- Steadies a 40 mm suction pipe behind a tank, so that tugs from the moving hose below don't reach the tank's rubber seal.
- Datum: platform top (height 0), machine's centre line (positive to the left) and the tank's rear end (positive rearward).
- The pipe clamp's front face stands 23 mm behind the tank. Its two M6 bolts are at 76 left, 88 high and at 126 left, 74.5 high, because the pipe leans 15 degrees.
- The bolts' nuts need 7 mm ahead of the stay.
- The steel platform is 5 mm thick. An opening for the hose starts 27 mm behind the tank, from 50 to 140 left.
- Tug from the hose: up to 100 N, fore and aft.
- Damp. 200 a year.

The tank is close in front and the hose opening close behind, which leaves a strip for something thin and upright. A flat plate fits: 76 mm wide, 99 mm high and 5 mm thick, laser-cut from S235, welded to the platform on edge and powder coated.

Its rear face is the clamp's seat, 23 mm behind the tank and 4 mm short of the opening. The front face leaves 18 mm to the tank, enough for the nuts.

The pipe's lean is taken up by the holes: two of 6.6 mm on a line tilted by 15 degrees. The plate itself stays square to the platform and needs no bend.

A 100 N tug at 81 mm gives 8.1 Nm at the foot, or 26 MPa across the 76 × 5 mm section. The top corners are rounded to 6 mm.

CAD program (build123d, mm):

```python
"""Pipe stay, drawn where it stands in the machine: the platform's top is at z = 388, the tank's rear end at y = 1000 and the centre line at x = 0."""

import math
from build123d import *

ADD = Mode.ADD
CUT = Mode.SUBTRACT
SIDES = (1, -1)
LEFT = (1, 0, 0)
RIGHT = (-1, 0, 0)
BACK = (0, 1, 0)
FRONT = (0, -1, 0)
UP = (0, 0, 1)
CLEAR = {3: 3.4, 4: 4.5, 5: 5.5, 6: 6.6, 8: 9, 10: 11, 22: 22.3}
RAIL_T = 5
PLATFORM_Z = 383
PLATFORM_T = 5
PLATFORM_TOP = PLATFORM_Z + PLATFORM_T
AXLE_TIES = ((805, 118), (912, 100), (800, 240))  # y and top of ribs elsewhere in the machine; the stay's shape doesn't depend on them
TANK = (290, 670, 412)
TANK_AT = (171, 330)
INLET_Z = 342
INLET_TURN = 15
BLOWER_AT = (128, 708)
DRAIN_AT = (211, 915)
PIPE_OUT = 52
PIPE_DROP = 312
DRAIN_DROP = 75
CLAMP, CLAMP_PITCH = (71, 30, 29), 52  # DIN 3015-1, group 5
EXHAUST_SHIFT = (72, -54)


def sin(a):
    return math.sin(math.radians(a))


def tan(a):
    return math.tan(math.radians(a))


def seat(x, y, z, way=UP, across=None):
    """A place whose z axis points along way."""
    return Plane((x, y, z), x_dir=across or (UP if abs(way[0]) > 0.99 else LEFT), z_dir=way).location


def spot(place, x=0, y=0, z=0):
    return [round(v, 3) for v in (place * Pos(x, y, z)).position]


def grid_of(w, h, z=0, way=UP):
    return [seat(x, y, z, way) for x in sorted({-w / 2, w / 2}) for y in sorted({-h / 2, h / 2})]


def on(places, seats):
    """Each of the seats on each of the places."""
    return [p * s for p in (places if isinstance(places, list) else [places]) for s in seats]


def outline(points):
    """A face from corners (x, y) or (x, y, radius)."""
    corners, edges = [], []
    for k, p in enumerate(points):
        here = Vector(*p[:2])
        a, b = ((Vector(*q[:2]) - here).normalized() for q in (points[k - 1], points[(k + 1) % len(points)]))
        r, half = p[2] if len(p) > 2 else 0, a.get_angle(b) / 2
        corners.append((here + a * (r / tan(half)), here + (a + b).normalized() * (r / sin(half) - r), here + b * (r / tan(half))) if r else (here, None, here))
    for (start, middle, end), following in zip(corners, corners[1:] + corners[:1]):
        if middle is not None:
            edges.append(Edge.make_three_point_arc(start, middle, end))
        if (following[0] - end).length > 1e-6:
            edges.append(Edge.make_line(end, following[0]))
    return Face(Wire(edges))


def prism(face, start, end, axis="z"):
    """A sketch in (x, y), (y, z) or (x, z), extruded along the remaining axis."""
    plane, way = {"z": (Plane.XY, UP), "x": (Plane.YZ, LEFT), "y": (Plane.XZ, BACK)}[axis]
    return Solid.extrude(face.moved(Location(Vector(way) * start) * plane.location), Vector(way) * (end - start))


def pad(face, start, end, axis="z", mode=ADD, at=Location()):
    add(prism(face, start, end, axis).moved(at), mode=mode)


def drill(seats, d, depth, above=0):
    add([Solid.make_cylinder(d / 2, depth + above).moved(s * Pos(0, 0, -depth)) for s in seats], mode=CUT)


TANKS = [Pos(s * TANK_AT[0], TANK_AT[1], PLATFORM_TOP) for s in SIDES]
INLET = seat(0, TANK[1], INLET_Z, BACK)
SUCTION_PIPE = TANKS[0] * INLET * Rot(0, 0, INLET_TURN)


def hung(x, y):
    """A place under the platform."""
    return Pos(x, y, PLATFORM_Z)


TAILPIPE = Pos(BLOWER_AT[0] + EXHAUST_SHIFT[0], AXLE_TIES[2][0] - RAIL_T / 2 - CLAMP[2])
PIPE_CLAMPS = [hung(*DRAIN_AT) * seat(0, 75, -DRAIN_DROP, RIGHT), SUCTION_PIPE * Pos(0, PIPE_DROP - 42, PIPE_OUT), TAILPIPE * seat(0, 0, AXLE_TIES[2][1] - 15, FRONT)]
CLAMP_BOLTS = grid_of(CLAMP_PITCH, 0, CLAMP[2])

x, y, z = spot(PIPE_CLAMPS[1], 0, 0, -CLAMP[2])
with BuildPart() as stay:
    pad(outline([(x - 38, PLATFORM_TOP), (x + 38, PLATFORM_TOP), (x + 38, z + 18, 6), (x - 38, z + 18, 6)]), y - RAIL_T, y, "y")
    drill(on(PIPE_CLAMPS[1], CLAMP_BOLTS), CLEAR[6], 70)

result = stay.part
```
